In each rotor pod of a spraying drone a cup holds the motor in the pod's open top and passes on 100 N of lift and 4.5 N m of torque; six an aircraft makes 360 a year. Taking the pod's top face as zero, the mouth is 98.6 mm across, the motor's 46 mm foot stands 13 mm down on four M4 screws from below on a 33 mm circle, and its 92 mm magnet ring spins from 6 mm below the face upward. Below the foot turns a 15 mm washer with its screw; three motor leads rise in a 16 mm grommet 34 mm from the centre, away from the arm; four M3 posts on a 78 mm circle, at 45° to the arm like the motor screws, tie the cup to a cover under the pod, and rain and spray fall in.

The cup has to be round, true to the motor and thin beside a spinning ring. I turn it from a slice of 6061 bar and pierce the floor on the mill.

Outside it is 98 mm, leaving 0.3 mm a side for epoxy in the mouth. The bore is 96 mm, so the wall is 1 mm and the magnet ring runs 2 mm clear. A 103 mm flange laps 2.2 mm over the pod's edge and sets the height.

The floor is 3.5 mm thick, enough for the posts' M3 threads. A recess 46.1 mm wide and 1.5 deep centres the motor and leaves 2 mm under its foot. Torque puts 4.5 / 0.0165 / 4 = 68 N on each motor screw. Lift pulls the cup upward, and the four posts hand it to the cover at 25 N each, so the glue is not alone.

A 20 mm eye clears the turning washer. Beside the 16 mm lead hole are three 20 mm openings, through which water falls into the pod instead of standing round the motor.

The part in CadQuery (millimetres):

```python
"""Motor cup. z = 0 is the middle of the pod, 37.5 under its top face; +x points away from the arm."""

import cadquery as cq
from math import cos, radians, sin

POD_H = 75
CUP_D, CUP_BORE, CUP_FLANGE_D, CUP_FLANGE = 98, 96, 103, 1.2
CUP_UNDER, MOTOR_Z, CUP_FLOOR, CUP_PILOT = 22.5, 24.5, 26, 46.1  # the motor stands in a recess of the floor
POD_POST_R, CUP_LEAD_X, CUP_LEAD_D, CUP_VENT_R, CUP_VENT_D, CUP_EYE_D = 39, 34, 16, 35, 20, 20
MOTOR_PCD = 33
CLEAR = {2.5: 2.9, 3: 3.4, 4: 4.5, 5: 5.5}


def polar(r, angle):
    return r * cos(radians(angle)), r * sin(radians(angle))


def circle_of(r, count, first=0):
    return [polar(r, first + 360 * k / count) for k in range(count)]


POD_POSTS = circle_of(POD_POST_R, 4, 45)
MOTOR_SCREWS = circle_of(MOTOR_PCD / 2, 4, 45)
CUP_HOLES = [(CUP_EYE_D, [(0, 0)]), (CLEAR[4], MOTOR_SCREWS), (CUP_LEAD_D, [(CUP_LEAD_X, 0)]), (CUP_VENT_D, circle_of(CUP_VENT_R, 4)[1:])]


def holes(places, d, z0, z1):
    return cq.Workplane("XY", origin=(0, 0, z0)).pushPoints(places).circle(d / 2).extrude(z1 - z0)


def spin(points):
    """Revolves an outline of (radius, z) about Z."""
    return cq.Workplane("XZ").polyline(points).close().revolve(360, (0, 0, 0), (0, 1, 0))


top, under = POD_H / 2 + CUP_FLANGE, CUP_UNDER
part = spin([(0, under), (CUP_D / 2 - 0.6, under), (CUP_D / 2, under + 0.6), (CUP_D / 2, POD_H / 2), (CUP_FLANGE_D / 2, POD_H / 2), (CUP_FLANGE_D / 2, top - 0.6), (CUP_FLANGE_D / 2 - 0.6, top),
             (CUP_BORE / 2, top), (CUP_BORE / 2, CUP_FLOOR), (CUP_PILOT / 2, CUP_FLOOR), (CUP_PILOT / 2, MOTOR_Z), (0, MOTOR_Z)])
for d, places in CUP_HOLES + [(3, POD_POSTS)]:
    part = part.cut(holes(places, d, under, CUP_FLOOR))

result = part
```
